Design the sloping top member of a cantilever arm that lowers a rack of parts into warm water. The arm has two identical side frames, 240 mm apart, so 40 members a year.

Datum: the vertical root face, at the member's centreline. The root plate has an 8 mm hole there, which vents the member. The other end meets a vertical face 760 mm forward, with the centreline 182.5 mm lower. That face is the side of a 30 mm square tube with 4 mm corner radii, so the middle 22 mm of it is flat. A 30 mm square strut also meets the member from below, 144 mm forward of the root. The frames have no diagonals.

At worst, with the load all to one side, the member is pulled with 2.1 kN. It lives in damp air with solvent mist, above a bath that rust or flaking paint would spoil.

The fall of 182.5 over 760 mm is a slope of 13.5 degrees. The centreline length is therefore 760 / cos 13.5° = 781.6 mm. I mitre both ends by 13.5 degrees, parallel to each other, so that they sit flat on the two vertical faces. At the root that leaves no gap to fill. At the tip the member's side walls stand over the other tube's rounded corners, where a gap opens from 0.5 mm at the inside of the wall to 4 mm at the outside. The welder must fill it with rod down both sides.

Square tube of 30 mm matches the face at the tip and the strut below. With a 2 mm wall it has about 214 mm² of section, so 2.1 kN gives only 10 MPa of pull. The frame has no diagonals, though, so the member also bends with its joints. A closed tube takes that bending, and any twist, far better than a flat bar of the same weight.

The material is 304, which needs no paint over the bath. Sawing is the only work before welding, as the hole in the root plate lets the hot air out.

The model, in CadQuery:

```python
"""Upper chord, drawn level along X: the origin is on the centreline at mid-length, the root end is at +X and the top at +Z."""

from math import cos, radians, tan
import cadquery as cq

WIDTH = 1400
PLATE_T = 10
POST_Y = WIDTH / 2 - 30
COLUMN_FACE = POST_Y - 30
GUIDE_20 = (20, 17.5, 44, 77.5, 30, 32, 36, 5, 9)  # rail width and height, block width, length, height, hole pitches, thread, screw seat
CARRIAGE_Y = COLUMN_FACE - GUIDE_20[4]
ROOT_T = 6
ARM_TUBE = (30, 2, 4)
ROOT_Y = CARRIAGE_Y - PLATE_T - ROOT_T
TIP_Y = -166
SLOPE = 13.5
CHORD_L = (ROOT_Y - TIP_Y) / cos(radians(SLOPE))


def tube(length, size, wall, radius):
    bore_size = size - 2 * wall
    outer = cq.Workplane("XY").box(length, size, size).edges("|X").fillet(radius)
    bore = cq.Workplane("XY").box(length, bore_size, bore_size).edges("|X").fillet(radius - wall)
    return outer.cut(bore)


half = CHORD_L / 2
reach = ARM_TUBE[0]
lean = reach * tan(radians(SLOPE))

# side view between the two sloping end cuts
envelope = (
    cq.Workplane("XZ")
    .polyline([
        (-half - lean, -reach),
        (half - lean, -reach),
        (half + lean, reach),
        (-half + lean, reach),
    ])
    .close()
    .extrude(reach, both=True)
)

result = tube(CHORD_L + 20, *ARM_TUBE).intersect(envelope)
```
